The front lens of a small aiming telescope has to be held in its cell by a removable ring. The lens is 32 mm across and sits against a shoulder. In front of it the cell has an M33 × 0.75 internal thread, 12 mm long. The ring must leave at least the middle 28 mm of the lens open, press evenly on its edge without chipping it, and go in and out with an ordinary lens spanner. The only load is the light clamping of a 15 g lens, plus knocks in the car. Some dew will reach it. We make 3,000 telescopes a year, each with one such lens.

Between a 33 mm thread and a 30 mm opening there is 1.5 mm of wall, or about 1 mm below the thread. That is enough for a ring that only holds 15 g of glass in place. It is turned from 6061 bar and anodised black, which also cuts stray reflections next to the lens.

The length is 3.5 mm, a little over four threads, so the ring starts straight and bears evenly. It sits well inside the 12 mm of thread. All turned corners have 0.4 mm chamfers, so no sharp edge meets the glass, and the ring presses on the outer 0.6 mm of the lens.

One cut across the front face, 1.6 mm wide and 1 mm deep, makes two opposite notches for the spanner.

CAD program (CadQuery, mm):

```python
"""Objective ring."""

import cadquery as cq

LENS_RING = (33, 30, 3.5)
NOTCH = (1.587, 1)  # for a lens spanner


def make_retainer(d, bore, length):
    """A threaded ring with two notches for a lens spanner."""
    ring = (
        cq.Workplane("XY")
        .circle(d / 2)
        .circle(bore / 2)
        .extrude(length)
        .edges("%CIRCLE")
        .chamfer(0.4)
    )
    notches = cq.Workplane("XY").box(d, *NOTCH, centered=(True, True, False))
    return ring.cut(notches)


result = make_retainer(*LENS_RING)
```
